A robot's camera mast ends in a plain round tube, and the camera's ball head has a tripod socket. This part joins the two.

- Tube: aluminium, 25 mm outside, 21 mm inside, cut square.
- Ball head: 1/4-20 UNC socket, 9 mm deep, with a flat base 22 mm in diameter. Head and camera weigh about 0.15 kg.
- The head's seat must stand 50 to 80 mm above the tube's end, square to the tube.
- A knock of 100 N from any side, at the seat, must not bend or loosen it.
- The user sets the camera's heading, so the part must turn on the tube and then lock, with hand tools.
- It is in plain sight at eye level for a seated person.

Indoor use, 100 a year.

Turning suits a part that is round, must be square to its tube and is made a hundred times a year. Aluminium 6061 allows the tripod stud to be cut from the same piece, so there is no joint to loosen under the camera.

The bore is 25.3 mm and 60 mm deep, and the tube's end stops on its step. The seat is then 62 mm above the tube. A 100 N knock there gives 6.2 N m, which the long overlap takes as side forces of about 200 N at the tube's end and 100 N at the mouth.

Two M3 set screws, 7 and 17 mm from the mouth, lock the heading. They need thread, so the mouth's end is 32 mm in diameter and gives a 3.3 mm wall; the top end matches it, and the waist between is 28 mm. Above the tube the bore narrows to 18 mm, which saves weight and leaves 14 mm of solid metal under the stud.

The stud is 7 mm long with a relief at its root, so the head seats flat. A 10 x 24 mm window is milled in the back. The part is clear anodised.

CAD program (build123d, mm):

```python
"""Mast sleeve. z is up from its mouth, and the tube's end stops at z = 60; the back is at -y."""

from build123d import *

TRIPOD = 6.35  # 1/4-20 UNC, ISO 1222
LEAD_IN = 0.5
MAST_D = 25
SLEEVE_D, SLEEVE_L, SLEEVE_COLLAR_D, SLEEVE_COLLAR = 28, 122, 32, 24
SLEEVE_WINDOW, SLEEVE_WINDOW_Z = (10, 24, 4), 74
SLEEVE_BORE, SLEEVE_DEPTH, SLEEVE_HOLLOW, SLEEVE_HOLLOW_L = MAST_D + 0.3, 60, 18, 108
SLEEVE_SCREWS, GRUB, STUD_L, STUD_RELIEF = (7, 17), (3, 4), 7, (4.6, 2)
Y = Vector(0, 1, 0)
LOW = (Align.CENTER, Align.CENTER, Align.MIN)


def section(points, breaks=()):
    """The half section of a round piece from (diameter, z); breaks are the corners that get a lead-in."""
    with BuildSketch() as half:
        Polygon(*[(d / 2, z) for d, z in points], align=None)
        for k in breaks:
            chamfer(half.vertices().sort_by_distance((points[k][0] / 2, points[k][1], 0))[0], LEAD_IN)
    return Plane.XZ * half.sketch


def facing(point, way):
    """A place whose z points along way."""
    return Location(Plane(point, z_dir=way))


SLEEVE_RAMP = 4
SLEEVE_OUTSIDE = [(SLEEVE_COLLAR_D, 0), (SLEEVE_COLLAR_D, SLEEVE_COLLAR), (SLEEVE_D, SLEEVE_COLLAR + SLEEVE_RAMP), (SLEEVE_D, SLEEVE_L - SLEEVE_COLLAR - SLEEVE_RAMP),
                  (SLEEVE_COLLAR_D, SLEEVE_L - SLEEVE_COLLAR), (SLEEVE_COLLAR_D, SLEEVE_L - SLEEVE_RAMP), (SLEEVE_COLLAR_D - 2 * SLEEVE_RAMP, SLEEVE_L)]

neck, stud = SLEEVE_L + STUD_RELIEF[1], SLEEVE_L + STUD_L
outline = [(SLEEVE_BORE, 0), *SLEEVE_OUTSIDE, (STUD_RELIEF[0], SLEEVE_L), (STUD_RELIEF[0], neck), (TRIPOD, neck), (TRIPOD, stud), (0, stud),
           (0, SLEEVE_HOLLOW_L), (SLEEVE_HOLLOW, SLEEVE_HOLLOW_L), (SLEEVE_HOLLOW, SLEEVE_DEPTH), (SLEEVE_BORE, SLEEVE_DEPTH)]
with BuildPart() as sleeve:
    revolve(section(outline, (0, 1, 11)), Axis.Z)
    with Locations(*[facing((0, 0, z), Y) for z in SLEEVE_SCREWS]):
        Cylinder(GRUB[0] / 2, SLEEVE_COLLAR_D, align=LOW, mode=Mode.SUBTRACT)
    with BuildSketch(Plane.XZ):
        with Locations((0, SLEEVE_WINDOW_Z)):
            RectangleRounded(*SLEEVE_WINDOW)
    extrude(amount=SLEEVE_D, mode=Mode.SUBTRACT)

result = sleeve.part
```
